The body of a sealed servo motor holds the stator between two end brackets 143 mm apart and sheds about 85 W of copper loss. From the rear joint face, the steel stator, 92.09 to 92.186 mm across, lies at 35 to 115 mm and enters from the rear; its top keyway is 4.15 mm wide with a floor 43.5 mm from the axis, while each bracket has a 92.98 mm spigot, 6 mm long, with a 1.5 mm O-ring 3 mm from the joint face, and M4 screws at x ±29.5, y ±43.5 mm. On top, 54 mm above the axis, a 38 mm square connector pedestal centred at 18.5 mm needs four M3 threads on a 26.97 mm square, a 14 mm lead hole at 14 mm and an M4 earth thread at 28.5 mm, 5.5 mm to the side; peak torque is 14.7 N m, the body reaches about 95 °C, the room is 110 mm wide, and 10,000 are needed a year.

Cooling ribs, screw rails and a connector land can all share one constant section, so the frame is extruded in 6063-T6, sawn and bored from both ends. The wall round the stator is (98 − 92)/2 = 3 mm. Eight 2 mm ribs a side, at 8 mm pitch, reach 100 mm across. Four 9.5 mm rails take the bracket screws, and a land 39 mm wide carries the pedestal.

The stator seat is 91.978 to 92 mm, so the fit is 0.09 to 0.21 mm tight. Heating to 150 °C opens it by 92 × 23 × 10⁻⁶ × 130 = 0.28 mm, enough to drop the stator down to the shoulder at 115 mm. Heat in service eases the fit, so an M6 hole at 78 mm takes a dog-point screw that enters the keyway. This hole runs through the wall outside the pedestal, so the screw is set in a compound that locks and seals its thread. The pedestal's M3 holes are blind and cannot leak.

CAD program (build123d, mm):

```python
"""Frame; z = 0 is its rear joint face, and y points up.

FRAME_FRONT, FRAME_REAR, STACK_FRONT and the places ending in _Z are counted from the motor's flange face, which lies at z = 156.
"""

import functools
import math
from build123d import *

FLANGE = 100
BOLT_X, BOLT_Y = 29.5, 43.5
FRAME_FRONT, FRAME_REAR = -13, -156
FRAME_L = FRAME_FRONT - FRAME_REAR
BARREL_D, CORNER_D = 98, 104
RIB_T, RIB_PITCH, SIDE_RIBS = 2, 8, 8
FOOT_RIBS = 6
RIBBED = (SIDE_RIBS - 1) * RIB_PITCH + RIB_T
RAIL_IN, RAIL_OUT = 25, 34.5
LAND_W, LAND_H = 39, 54
PROFILE_R = 0.5
RAW_BORE = 91
SPIGOT_D = 93
SPIGOT_L = 6
LEAD_HOLE, LEAD_Z = 14, -142  # the motor's leads pass out here to the connector
LABEL_Z = -78
KEY_SCREW_D = 6
BREAK = 0.5  # lead-in chamfer
PITCH = {3: 0.5, 4: 0.7, 5: 0.8, 6: 1}
DRILL_POINT = 140
BOLT_THREAD = 10
LAND_THREAD = 7.3
ORING_RAMP = 1.4
STACK_FRONT = -41
STATOR_D = 92
POWER_SHELL = (34.9, 26.97, 28.58, 24.4, 25.4)  # MS3102A18, 1 1/8-18 UNEF
POWER_Z = -137.5
EARTH_AT = (10, 5.5)


def corners(x, y):
    return [(x, y), (-x, y), (-x, -y), (x, -y)]


BOLTS = corners(BOLT_X, BOLT_Y)
POWER_HOLES = corners(POWER_SHELL[1] / 2, POWER_SHELL[1] / 2)


def outline(points):
    """A face through (x, y) points; a third number rounds that corner."""
    with BuildSketch() as face:
        with BuildLine():
            Polyline(*[p[:2] for p in points], close=True)
        make_face()
        for x, y, radius in (p for p in points if len(p) == 3):
            fillet(face.vertices().sort_by_distance((x, y, 0))[0], radius)
    return face.sketch


def half_section(profile):
    return Plane.XZ * outline([(d / 2, *rest) for d, *rest in profile])


def filled(profile):
    """A profile closed along the axis."""
    return [(0, profile[0][1]), *profile, (0, profile[-1][1])]


def round_body(profile):
    with BuildPart() as body:
        revolve(half_section(filled(profile)), Axis.Z)
    return body.part


def drill_depth(size, thread):
    return thread + 2 * PITCH[size]


def point_of(d):
    return d / 2 / math.tan(math.radians(DRILL_POINT / 2))


def tapped_hole(size, thread, mouth=0.4):
    """A blind tapped hole with a countersunk mouth, from z = 0 down."""
    core, depth = size - PITCH[size], drill_depth(size, thread)
    return round_body([(size + mouth, 0), (size, -mouth / 2), (size, -thread), (core, -thread), (core, -depth), (0.02, -depth - point_of(core))])


def tapped_through(size, depth, mouth=0.4):
    return round_body([(size + mouth, 0), (size, -mouth / 2), (size, -depth)])


STATOR_STOP = STACK_FRONT - FRAME_REAR
SPIGOT_SEAT = SPIGOT_L + 0.5
FRAME_REAR_BORE = [(SPIGOT_D + 2 * BREAK, 0), (SPIGOT_D, ORING_RAMP), (SPIGOT_D, SPIGOT_SEAT), (STATOR_D, SPIGOT_SEAT + 1.5), (STATOR_D, STATOR_STOP), (RAW_BORE, STATOR_STOP)]
FRAME_FRONT_BORE = [(SPIGOT_D + 2 * BREAK, FRAME_L), (SPIGOT_D, FRAME_L - ORING_RAMP), (SPIGOT_D, FRAME_L - SPIGOT_SEAT), (RAW_BORE, FRAME_L - SPIGOT_SEAT)]


@functools.cache
def frame_section():
    with BuildSketch() as section:
        Circle(CORNER_D / 2)
        Rectangle(2 * FLANGE, RIBBED - RIB_T, mode=Mode.SUBTRACT)
        Rectangle(RAIL_IN + RAIL_OUT, 2 * FLANGE, mode=Mode.SUBTRACT)
        Circle(BARREL_D / 2)
        with GridLocations(0, RIB_PITCH, 1, SIDE_RIBS):
            Rectangle(FLANGE, RIB_T)
        with GridLocations(RIB_PITCH, 0, FOOT_RIBS, 1):
            Rectangle(RIB_T, FLANGE / 2, align=(Align.CENTER, Align.MAX))
        with GridLocations(RAIL_IN + RAIL_OUT, 0, 2, 1):
            Rectangle(RAIL_OUT - RAIL_IN, FLANGE)
        Rectangle(LAND_W, LAND_H, align=(Align.CENTER, Align.MIN))
        fillet([v for v in section.vertices() if abs(v.Y) > 1e-6], PROFILE_R)
        Circle(RAW_BORE / 2, mode=Mode.SUBTRACT)
    return section.sketch


with BuildPart() as frame:
    extrude(frame_section(), amount=FRAME_L, dir=(0, 0, 1))
    add(round_body(FRAME_REAR_BORE), mode=Mode.SUBTRACT)
    add(round_body(FRAME_FRONT_BORE), mode=Mode.SUBTRACT)
    with Locations(Plane.XY.offset(FRAME_L), -Plane.XY):
        with Locations(*BOLTS):
            add(tapped_hole(4, BOLT_THREAD), mode=Mode.SUBTRACT)
    with Locations(Plane(origin=(0, LAND_H, POWER_Z - FRAME_REAR), x_dir=(0, 0, 1), z_dir=(0, 1, 0))):
        with Locations((LEAD_Z - POWER_Z, 0)):
            add(round_body([(LEAD_HOLE + 2 * BREAK, 0), (LEAD_HOLE, -BREAK), (LEAD_HOLE, -LAND_H / 2)]), mode=Mode.SUBTRACT)
        with Locations(*POWER_HOLES):
            add(tapped_hole(3, LAND_THREAD), mode=Mode.SUBTRACT)
        with Locations(EARTH_AT):
            add(tapped_through(4, LAND_H / 2), mode=Mode.SUBTRACT)
        with Locations((LABEL_Z - POWER_Z, 0)):
            add(tapped_through(KEY_SCREW_D, LAND_H / 2), mode=Mode.SUBTRACT)

result = frame.part
```
